- Seat for the arming button in the side of a drone. The button must lie below the skin, so that grass or a careless hand doesn't press it.
- Datum: the button's axis, level and straight across the drone; depth is measured inward along it from the outer surface.
- Skin: 1.5 mm thick, nearly flat here, with an 18 mm hole on the axis. It draws in toward the tail by nearly 4°, so it isn't quite square to the axis.
- Button: M12 × 0.75 body, 14 mm flange, cap 1.8 mm above its seat. A panel nut, 14 mm across flats and 3 mm thick, holds it from inside.
- A thumb presses with up to 50 N.
- Exposed to rain and to −20 to +50 °C.
- 100 a year.

The button's seat lies 5 mm below the surface, so its cap stays about 3 mm inside the skin and a fingertip still reaches it through the 18 mm well.

Pressing tries to push the cup off the skin's inner face. The cup is therefore 32 mm across, leaving a ring 7 mm wide around the well to bond. That is 550 mm², so 50 N pulls on the glue with only 0.09 MPa.

The floor is 2 mm thick with a 12.3 mm hole, and the panel nut clamps the button on it. The ring's outer face follows the skin's slant, about 2 mm from front to back, and its slight curve, with 0.1 mm left for glue. Sintered PA12 forms that face without a tool. Paint covers the well, which is seen from outside.

The model, in CadQuery:

```python
"""Button cup, drawn in its place on the drone: x aft from the spinner's tip, y to the right, z up from the thrust line.

The button's axis runs along y at x = 820, z = -88, and +y points out of the skin.
"""

import math
import cadquery as cq

HULL = [  # x, half width, top, bottom, fullness, draft toward the centre seam
    (54, 22, 21, -22, 2.0, 0),
    (60, 41, 32, -38, 2.3, 0),
    (80, 62, 42, -59, 2.6, 0.02),
    (129, 77, 45, -86, 2.8, 0.05),
    (200, 88, 47, -135, 2.8, 0.05),
    (290, 93, 48, -172, 2.8, 0.05),
    (380, 96, 47, -181, 2.8, 0.05),
    (500, 96, 44, -184, 2.8, 0.05),
    (650, 95, 31, -189, 2.8, 0.05),
    (800, 90, 6, -188, 2.8, 0.05),
    (880, 84, 1, -171, 2.8, 0.05),
    (980, 73, 4, -138, 2.7, 0.05),
    (1100, 55, 6, -102, 2.6, 0.05),
    (1250, 38, 5, -68, 2.4, 0.05),
    (1380, 30, 4, -46, 2.4, 0.04),
    (1470, 25, 1, -38, 2.3, 0.02),
    (1495, 20, -4, -33, 2.1, 0),
    (1506, 12, -10, -27, 2.0, 0),
    (1511, 4, -15, -21, 2.0, 0),
]
WAIST = 0.55  # the widest line, as a share of the depth
SHELL = 1.5
BOND = 0.1  # epoxy line
BUTTON_NUT = (12, 14, 3)
PRINTED = 0.3
BUTTON_AT, BUTTON_WELL, BUTTON_PANEL = (820, -88), (18, 5), 2  # arming button on the right side


def blend(rows, at):
    """The row at a place between the given ones, on curves that never overshoot them."""
    xs = [r[0] for r in rows]
    k = min(max(sum(x <= at for x in xs) - 1, 0), len(xs) - 2)
    h = xs[k + 1] - xs[k]
    t, out = (at - xs[k]) / h, []
    for ys in list(zip(*rows))[1:]:
        before, rate, after = ((ys[i + 1] - ys[i]) / (xs[i + 1] - xs[i]) for i in (max(k - 1, 0), k, min(k + 1, len(xs) - 2)))
        p, q = (2 * a * rate / (a + rate) if a * rate > 0 else 0 for a in (before, after))
        out.append((1 + 2 * t) * (1 - t) ** 2 * ys[k] + t * (1 - t) ** 2 * h * p + t * t * (3 - 2 * t) * ys[k + 1] + t * t * (t - 1) * h * q)
    return out


def stations(rows, start, end, step=18):
    """Places from start to end at even steps along the surface."""
    fine = [start + (end - start) * k / 400 for k in range(401)]
    sizes = [blend(rows, x)[:3] for x in fine]
    run = [0]
    for a, b in zip(sizes, sizes[1:]):
        run.append(run[-1] + math.hypot(fine[1] - start, max(abs(v - u) for u, v in zip(a, b))))
    count = max(round(run[-1] / step), 3)
    places = [start]
    for k in range(1, count):
        s = run[-1] * k / count
        i = sum(r <= s for r in run) - 1
        places.append(fine[i] + (fine[1] - start) * (s - run[i]) / (run[i + 1] - run[i]))
    return [*places, end]


def spline(point, start, end, count):
    """A smooth edge through point(t), t from start to end."""
    step, tiny = (end - start) / count, 1e-3
    ways = [(point(start + step * tiny) - point(start)) * (1 / tiny), (point(end) - point(end - step * tiny)) * (1 / tiny)]
    points = [point(start + step * k) for k in range(count + 1)]
    return cq.Edge.makeSpline(points, tangents=ways, parameters=[float(k) for k in range(count + 1)], scale=False)


def hull_point(x, turn, depth=0.0):
    """On the right side, from the crown (turn 0) to the keel (pi), depth under the outside."""
    def outside(x, turn):
        half, top, bottom, full, draft = blend(HULL, x)
        waist, s, c = bottom + WAIST * (top - bottom), math.sin(turn), math.cos(turn)
        r = (abs(s) ** full + abs(c) ** full) ** (-1 / full)
        return cq.Vector(x, half * r * s, waist + r * c * ((top - waist if c > 0 else waist - bottom) - draft * half * r * abs(s)))

    p = outside(x, turn)
    if not depth:
        return p
    n = (outside(x + 1, turn) - outside(x - 1, turn)).cross(outside(x, turn + 0.05) - outside(x, turn - 0.05)).normalized()
    return p - cq.Vector(0, n.y, n.z) * (depth / (n.y**2 + n.z**2))


def hull_side(x, depth):
    return spline(lambda turn: hull_point(x, turn, depth), 0, math.pi, 16)


def both_sides(edge):
    return cq.Wire.assembleEdges([edge, edge.mirror("XZ")])


def hull(start, end, depth=0.0):
    """The fuselage as a solid, from one x to another."""
    return cq.Solid.makeLoft([both_sides(hull_side(x, depth)) for x in stations(HULL, start, end)])


def hull_where(x, depth, ahead, low, high):
    """The point of a section, between two turns, at which ahead(point) stops being true."""
    for _ in range(30):
        turn = (low + high) / 2
        low, high = (turn, high) if ahead(hull_point(x, turn, depth)) else (low, turn)
    return hull_point(x, low, depth)


def flank(x, z, depth=0.0):
    return hull_where(x, depth, lambda p: p.z > z, 0, math.pi).y


def button_place():
    """The floor of the well, z outward."""
    x, z = BUTTON_AT
    return cq.Workplane(cq.Plane((x, round(flank(x, z)) - BUTTON_WELL[1], z), (1, 0, 0), (0, 1, 0)))


floor = button_place()
cup = (
    floor.workplane(offset=-BUTTON_PANEL)
    .circle((BUTTON_WELL[0] + 14) / 2)
    .extrude(12)
    .cut(floor.circle(BUTTON_WELL[0] / 2).extrude(12))
    .cut(floor.circle((BUTTON_NUT[0] + PRINTED) / 2).extrude(-BUTTON_PANEL))
    .intersect(cq.Workplane(obj=hull(BUTTON_AT[0] - 30, BUTTON_AT[0] + 30, SHELL + BOND)))
)

result = cup
```
